On the moving carriage a pinion drives an upright rack, in reach of sleeves and loose cloth. Cover it from the front, the top and the side away from the rack.

Datum: x from the pinion's axis toward the rack, y forward from the pinion's mid-plane, z up from the deck. The pinion is 48 across its tips and 15 wide, with its axis at z = 75. The rack's tooth tips are at x = 21; it is 15 wide too, and slides vertically past everything. It is fixed to a post whose face is at x = 36. Behind, the motor's plate begins at y = −20. In front, a bracket stands at y = 57. The deck has M4 threads at y = 33, x = 5 and −17. The cover comes off forwards for greasing, once the bracket is unbolted. One a machine, 60 a year.

The cover has to come off forwards past a rack that never leaves, so it is a box without a back and without a rack side.

I cut it from 1.5 mm DC01 and fold a foot, a top and one side from a single front sheet; it is then zinc plated. The front is 107 high and reaches to x = 34, so it hides the mesh and stops 2 short of the post's face. Its inner face is 10 in front of the teeth.

The top clears the pinion by 6.5 and the side by 5.5. The top ends at x = 19, 2 short of the rack's teeth. Both reach back 37, to 2 mm from the motor's plate. The teeth meet at z = 87, only 19 below the top, so a rack on its way down can draw a sleeve in. A plain top that ended at x = 15 would leave an opening 6 wide before the teeth and 10 in front of the rack. So in front of the rack the top runs on to x = 34 and back to y = 9.5, 2 from the rack, with the front at full height below it; it still comes off forwards.

Behind the rack 12.5 stays open. This cover can't close that, because the rack would then hold it back. I ask the designer of the motor's plate for a tab there, level with the top, from x = 20 to 34 and from y = −20 to −9.5, which leaves 2. Where it overhangs the plate's edge, at x = 32, its back must stop at y = −18, clear of the post's guide block. The pinion mustn't run before that tab is on.

The foot turns forward, 24 deep, with two 4.5 mm holes, so a driver reaches the screws from above.

The model, in build123d:

```python
"""Pinion guard."""

from functools import cache
from build123d import *

X, Y, Z = Vector(1, 0, 0), Vector(0, 1, 0), Vector(0, 0, 1)
CLEAR = {3: 3.4, 4: 4.5, 5: 5.5, 6: 6.6, 8: 9, 10: 11}
PINION_GUARD = (-34, 31, 107, 37, 24)
PINION_GUARD_MOUTH = (-19, 9.5)  # where the top stops, 2 from the rack: before its teeth, and in front of it
PINION_GUARD_T = 1.5
PINION_GUARD_BOLTS = [(-5, -14), (17, -14)]


def at(x=0, y=0, z=0, up=Z, along=None):
    """A place whose z points up and whose x points along."""
    return Location(Plane((x, y, z), x_dir=along or (Y if abs(up.X) > 0.9 else X), z_dir=up))


def drill(d, depth, points, up=Z):
    """Holes that enter a face which looks up. One of a thread's major diameter is tapped."""
    with Locations(*[at(*p, up=up) for p in points]):
        Hole(d / 2, depth)


def slab(sketch, start, end, plane=Plane.XY, mode=Mode.ADD):
    """The sketch laid on the plane and extruded between two heights above it."""
    extrude(plane.offset(start) * sketch, end - start, dir=plane.z_dir, mode=mode)


def bent(line, t, r):
    """The section of a bent sheet, which lies to the left of the line; r is the inside radius."""
    points = [Vector(*p) for p in line]
    ways = [(b - a).normalized() for a, b in zip(points, points[1:])]
    lefts = [Z.cross(way) for way in ways]
    mitres = [lefts[0], *((a + b) / (1 + a.dot(b)) for a, b in zip(lefts, lefts[1:])), lefts[-1]]
    other = [p + m * t for p, m in zip(points, mitres)]
    with BuildSketch() as face:
        with BuildLine():
            Polyline(*points, *other[::-1], close=True)
        make_face()
        for k in range(1, len(points) - 1):
            outer, inner = (points[k], other[k]) if ways[k - 1].cross(ways[k]).Z > 0 else (other[k], points[k])
            fillet(face.vertices().sort_by_distance(inner)[0], r)
            fillet(face.vertices().sort_by_distance(outer)[0], r + t)
    return face.sketch


@cache
def make_pinion_guard():
    """Lies on its face: x runs from the pinion's axis away from the rack, y is the height above the deck, and z runs back from the front's outer face, which is the brief's y = 19."""
    (rack, free, top, depth, foot), (teeth, lip), t = PINION_GUARD, PINION_GUARD_MOUTH, PINION_GUARD_T
    with BuildPart() as guard:
        slab(bent([(t, -foot), (t, 0), (top, 0), (top, depth)], t, t), teeth, free - 4, Plane.YZ)
        slab(bent([(6, 0), (top, 0), (top, lip)], t, t), rack, teeth, Plane.YZ)  # the top runs on in front of the rack
        slab(bent([(rack, 0), (free, 0), (free, depth)], t, t), 6 - top, -6, Plane.XZ)
        drill(CLEAR[4], t, [(x, t, z) for x, z in PINION_GUARD_BOLTS], Y)
    return guard.part


result = make_pinion_guard()
```
